The upper arm of our wafer robot is a hollow shell, open below, with a belt inside. Design the plate that closes it and carries the elbow.

Zero is the shoulder axis, at the shell's underside. The shell is rounded to 40 mm radius at the shoulder and 30 mm at the elbow, 160 mm away, with a rim 7 mm wide.
- **Turret:** its 56.5 mm neck comes up through the plate. Its flat top, 118 mm across, lies 5 mm below zero and turns against the arm.
- **Elbow post:** 12.98 mm thick, held from below by three M3 screws on a 22 mm circle, one of them on the centre line, on the side away from the shoulder.
- **Belt idler:** on an M3 screw, 100 mm out and 13 mm aside, to be shifted 3 mm either way across the arm.
- **Wires:** they leave downward 22 mm short of the elbow.

Forearm, hand and wafer weigh about 1.1 kg, some 0.2 m beyond the elbow: 2.2 N m. Cleanroom; 40 a year.

There are 5 mm between shell and turret, and the plate has to carry the elbow within them. I use 3 mm of 304 stainless steel, which leaves 2 mm of running gap. It is nearly three times as stiff as aluminium of that thickness, and gives the post's three M3 screws six turns of thread.

The plate is laser cut, then drilled, reamed and tapped. A 13 mm hole centres the post with 0.02 to 0.04 mm of play; it is cut undersize and reamed to H7, since the laser alone is only good to about 0.1 mm. A 60 mm hole clears the turret's neck by 1.7 mm all round.

Six countersunk M3 screws hold the plate to the shell's rim. Their heads are flush, since two of them pass over the turret.

The idler's screw sits in a slot that lets it move 3 mm either way, so the belt is tightened from below with the arm closed. The wires leave by an 8 mm hole that takes a bush, and two small holes before it take a cable tie. The outline stands 1 mm beyond the shell.

CAD program (FreeCAD, mm):

```python
"""Upper arm floor. z = 0 is the turret's flat top; the shell's underside, zero in the brief, lies at z = 5."""

import FreeCAD as App
import Part
from FreeCAD import Vector
from math import acos, cos, radians, sin

LINK, SHOULDER_ROUND, ELBOW_ROUND, LINK_WALL = 160, 40, 30, 7
UPPER_ARM_Z = (5, 26)
UPPER_IDLER_AT = (100, 13)
IDLER_SHIFT = 3
ELBOW_WAY_AT = -22
SMALL_TIE_HOLE = 3.2
WIRE_BUSH = (8, 6.5, 3)


def size(span):
    return span[1] - span[0]


def about(middle, length):
    return middle - length / 2, middle + length / 2


def row(middle, pitch, count):
    return [middle + pitch * (k - (count - 1) / 2) for k in range(count)]


def circle(diameter, count, start=0, centre=(0, 0)):
    turns = [radians(start + 360 * k / count) for k in range(count)]
    return [(centre[0] + diameter / 2 * cos(a), centre[1] + diameter / 2 * sin(a)) for a in turns]


def bore(span, diameter, at=((0, 0),)):
    return [Part.makeCylinder(diameter / 2, size(span), Vector(x, y, span[0])) for x, y in at]


def lozenge(span, first, second, apart):
    """Two circles of these radii on the x axis, joined by their tangents."""
    turn = acos((first - second) / apart)
    z = span[0]
    a = Vector(first * cos(turn), first * sin(turn), z)
    b = Vector(apart + second * cos(turn), second * sin(turn), z)
    c = Vector(a.x, -a.y, z)
    d = Vector(b.x, -b.y, z)
    outline = Part.Wire([
        Part.LineSegment(b, a).toShape(),
        Part.Arc(a, Vector(-first, 0, z), c).toShape(),
        Part.LineSegment(c, d).toShape(),
        Part.Arc(d, Vector(apart + second, 0, z), b).toShape(),
    ])
    return Part.Face(outline).extrude(Vector(0, 0, size(span)))


CLEARANCE = {3: 3.4}
HEADS = {  # across, high, key
    "Countersunk": {3: (6.72, 1.86, 2)},
}

UPPER_ARM_TIE = (112, -5)
UPPER_FLOOR_SCREWS = [(x, side * (SHOULDER_ROUND - LINK_WALL / 2 - (SHOULDER_ROUND - ELBOW_ROUND) * x / LINK)) for x in row(LINK / 2, LINK / 2, 3) for side in (-1, 1)]
ELBOW_POST_SCREWS = circle(22, 3, centre=(LINK, 0))

level = (UPPER_ARM_Z[0] - 3, UPPER_ARM_Z[0])
piece = lozenge(level, SHOULDER_ROUND + 1, ELBOW_ROUND + 1, LINK)

cuts = bore(level, 60)
cuts += bore(level, 13, [(LINK, 0)])
cuts += bore(level, WIRE_BUSH[0], [(LINK + ELBOW_WAY_AT, 0)])

# Two holes for the cable tie
cuts += bore(level, SMALL_TIE_HOLE, [(UPPER_ARM_TIE[0], y) for y in about(UPPER_ARM_TIE[1], 7)])

# Clearance slot for the idler's screw, along y
idler_slot = lozenge(level, CLEARANCE[3] / 2, CLEARANCE[3] / 2, 2 * IDLER_SHIFT)
idler_slot.rotate(Vector(0, 0, 0), Vector(0, 0, 1), 90)
idler_slot.translate(Vector(UPPER_IDLER_AT[0], UPPER_IDLER_AT[1] - IDLER_SHIFT, 0))
cuts.append(idler_slot)

# Clearance holes, with their countersinks from below
wide, high, _ = HEADS["Countersunk"][3]
cuts += bore(level, CLEARANCE[3], UPPER_FLOOR_SCREWS)
cuts += [Part.makeCone(wide / 2, 3 / 2, high, Vector(x, y, level[0])) for x, y in UPPER_FLOOR_SCREWS]

# Tapped holes for the elbow post
cuts += bore(level, 3, ELBOW_POST_SCREWS)

result = piece.cut(cuts)
Part.show(result)
```
